A vacuum pump travels with a metal cover bolted over its inlet. The part between cover and flange keeps dust and damp out and protects the flange's sealing face until the pump is installed.

- Flange: 285 mm across, flat, with a central recess of 213 mm. The face must arrive without scratches.
- Cover: flat aluminium sheet, 282 mm across.
- Bolts: four M10, evenly spaced on a 260 mm circle.
- Nothing may hang over the recess, because the rotor lies below it.
- It sees air and transport only, never vacuum or process gas, and is removed before use.
- 400 a year.

Since the gasket never sees vacuum, it needs to be soft and cheap rather than leak-tight to vacuum standards. It is 1 mm NBR sheet, which the bolts squeeze to about 0.8 mm.

The ring covers nearly the whole flange, from 218 to 282 mm across, so the metal cover cannot touch the sealing face anywhere. Its bore is 5 mm wider than the recess, and its outside is flush with the cover.

Four 11 mm holes on the 260 mm circle let the M10 bolts through. The bolts then keep the gasket from sliding far, but not from sliding at all: it has 0.5 mm of play on the bolts, and they have 0.5 mm in the flange's own 11 mm holes. With a bore of 213 mm, like the recess, up to 1 mm of rubber could therefore hang over the recess, which the brief forbids. So the bore is 218 mm: that sets it back 2.5 mm all round, enough for the play and for the rubber's spread under the bolts, and the rubber still holds the cover off the narrow strip left bare. Outside each hole 5.5 mm of rubber remains, so the edge is not cut through.

At 400 a year the outline is laser-cut from sheet, with no mould or die to pay for.

The part in CadQuery (millimetres):

```python
"""Cover gasket."""

import cadquery as cq

INLET_HOLES = dict(m=10, r=130, n=12, start=15)  # ISO200F
COVER_BOLTS = dict(m=10, r=INLET_HOLES["r"], n=4, start=75)
CLEAR = {3: 3.7, 4: 4.5, 5: 5.5, 6: 6.6, 8: 9, 10: 11}
RECESS_R = 106.5
BORE_SETBACK = 2.5  # keeps the rubber clear of the recess: 1 for play at the bolts, the rest for its spread
COVER_R = 141
GASKET_T = 1

screws = COVER_BOLTS

result = (
    cq.Workplane("XY")
    .circle(COVER_R)
    .circle(RECESS_R + BORE_SETBACK)
    .extrude(GASKET_T)
    .faces(">Z")
    .workplane(origin=(0, 0, GASKET_T))
    .polarArray(screws["r"], screws["start"], 360, screws["n"])
    .hole(CLEAR[screws["m"]])
)
```
